- Upper of two members that tie six arm roots together in a drone's body. Datum: body centre, arms every 60° from +x; sizes in mm.
- Each root has a flat top with M3 threads 98 and 149 out, 30 either side of the arm's line.
- Must stay reachable from above, with a 2.5 key: clamp screws at the same stations, 23.5 either side; leg screws at (±125, ±55.5), (±125, ±80.5), (98, 72.4), (98, −63.6), (−98, 63.6) and (−98, −72.4).
- On each arm's line, 98 out, a 5.5 screw head stands 2.5 above the root's top.
- Plugs reaching 72 from the centre, and a board 120 across, lift out through the middle.
- The cover's inside has corners at (±158, ±38), (±143, ±57), (±127, ±119) and (±51, ±163).
- Each arm pushes or pulls in the plane with up to 2.1 kN.
- 2,000 a year.

The plate works in its own plane, so flat sheet is enough: 2 mm aluminium 6061-T6, laser-cut and anodised. Four screws share an arm's 2.1 kN, and each bears on 3 × 2 mm of sheet with about 88 MPa, which this alloy takes well.

The outline, about 310 × 316 mm, follows the cover's inside and stays clear of it. The opening in the middle leaves at least 78 mm from the centre, so plugs and board come out with the plate in place.

The holes come in three sizes:
- 3.4 mm for the 24 fixing screws, and for the key to the twelve leg screws below.
- 4.5 mm over the clamp screws. The key passes, but the screws can't fall out.
- 6.5 mm on each arm's line, where the screw head stands up through the sheet.

All edges are plain cuts, so one laser program makes the whole part.

CAD program (CadQuery, mm):

```python
"""Top plate."""

from math import cos, radians, sin
import cadquery as cq

ARMS = range(6)
ARM_STEP = 60
M3 = 3
M4 = 4
M6 = 6
CLEAR = {M3: 3.4, M4: 4.2, M6: 6.6}
PLATE_T = 2
PLATE_QUARTER = [(155, 35), (140, 54), (118, 121), (52, 159), (31, 143)]
WELL_QUARTER = [(84, 30), (69, 38), (66, 59), (22, 84)]
INNER_STATION, OUTER_STATION = 98, 149
CLAMP_SCREW_V, PLATE_SCREW_V = 23.5, 30
KEY_HOLE_D, RETAINER_HOLE_D = 4.5, 6.5
LEG_X = 113
LEG_Y = 68
CORNERS = [(1, -1), (-1, -1), (1, 1), (-1, 1)]  # the rear legs, then the front ones
LEG_SOCKET_SCREWS = [(12, -12.5), (12, 12.5), (-15, 4.4)]


def mirrored(half):
    """A closed outline from its right half."""
    return half + [(-x, y) for x, y in reversed(half) if x]


def quartered(quarter):
    """A closed outline from its first quarter."""
    return mirrored([(x, -y) for x, y in reversed(quarter)] + quarter)


def turned(point, angle):
    x, y = point
    a = radians(angle)
    return x * cos(a) - y * sin(a), x * sin(a) + y * cos(a)


def outline(points, radius):
    """A polygon with round corners."""
    return cq.Sketch().polygon(points + points[:1]).vertices().fillet(radius).reset()


def at_arms(points):
    """Points (along, across) of one arm, repeated on all six."""
    return [turned(p, ARM_STEP * k) for k in ARMS for p in points]


def clamp_points(across):
    """A pair of points on each of the twelve root clamps."""
    return at_arms([(u, v) for u in (INNER_STATION, OUTER_STATION) for v in (-across, across)])


def leg_screw_points():
    return [(x * (LEG_X + u), y * LEG_Y + x * v) for x, y in CORNERS for u, v in LEG_SOCKET_SCREWS]


well = cq.Workplane("XY").placeSketch(outline(quartered(WELL_QUARTER), 5)).extrude(PLATE_T)

plate = (
    cq.Workplane("XY")
    .placeSketch(outline(quartered(PLATE_QUARTER), 6))
    .extrude(PLATE_T)
    .cut(well)
    .pushPoints(clamp_points(PLATE_SCREW_V) + leg_screw_points())
    .circle(CLEAR[M3] / 2)
    .cutBlind(PLATE_T)
    .pushPoints(clamp_points(CLAMP_SCREW_V))  # the key reaches the clamp screws
    .circle(KEY_HOLE_D / 2)
    .cutBlind(PLATE_T)
    .pushPoints(at_arms([(INNER_STATION, 0)]))
    .circle(RETAINER_HOLE_D / 2)
    .cutBlind(PLATE_T)
)

result = plate
```
